The lower end of a robot's upper arm has a round recess with the heads of sixteen joint screws in it. A removable cover should keep swarf and splash out; the joint behind is sealed already, so the cover itself need not be tight. The recess is 122 mm across and opens in a flat face that leans 10° from the recess's axis square. Measured in that face from the recess's centre, four M3 threads lie on a 133 mm circle at 45° to the arm's length, and the face ends at a ridge 71.1 mm up the arm. The screw heads stay at least 10 mm below the face. The arm swings at up to 267°/s, and 1,500 covers are needed a year.

This is a guard with no load but its own weight, so a thin PC-ABS moulding is enough, and it needs no gasket.

The ridge sets the outside: a disc of 142 mm just stays on the flat face. Its rim is 3 mm thick and carries four 3.4 mm holes on the 133 mm circle, with 4.5 mm from their centres to the edge.

A flat disc of that size would drum and warp. I raise the middle into a crown 122 mm across and 7 mm high, hollow behind, with a 2.2 mm roof. The step round it stiffens the disc. It lies just inside the screw heads, which have a flat rim to bear on. The crown's side has 5° of draft and the rim 3°, so the cover falls off a plain two-part mould, and a 3 mm radius rounds the crown's top edge.

CAD program (CadQuery, mm):

```python
"""Hub cover. Over the J2 screws, on the slanted outer face of the upper arm's hub."""

import cadquery as cq

COVER_WALL = 2.2
CLEARANCE = {3: 3.4, 4: 4.5, 5: 5.5, 6: 6.6, 8: 9, 12: 13.5}
HUB_COVER, HUB_COVER_CROWN, HUB_COVER_SCREWS = (142, 3), (122, 7), 133   # diameter and height of rim and crown


def hub_cover_body(wall):
    return (
        cq.Workplane("XY")
        .circle(HUB_COVER_CROWN[0] / 2 - wall)
        .extrude(HUB_COVER_CROWN[1] - wall, taper=5)
        .faces(">Z")
        .edges()
        .fillet(3 - wall)
    )


screw_holes = (
    cq.Workplane("XY")
    .polarArray(HUB_COVER_SCREWS / 2, 45, 360, 4)
    .circle(CLEARANCE[3] / 2)
    .extrude(HUB_COVER[1])
)

# the foot of the crown, where it meets the top of the rim
reach = HUB_COVER_CROWN[0] / 2 + 1
crown_foot = cq.selectors.BoxSelector(
    (-reach, -reach, HUB_COVER[1] - 0.5),
    (reach, reach, HUB_COVER[1] + 0.5),
    boundingbox=True,
)

cover = (
    cq.Workplane("XY")
    .circle(HUB_COVER[0] / 2)
    .extrude(HUB_COVER[1], taper=3)
    .union(hub_cover_body(0))
    .edges(crown_foot)
    .fillet(1)
    .cut(hub_cover_body(COVER_WALL))
    .cut(screw_holes)
)

result = cover
```
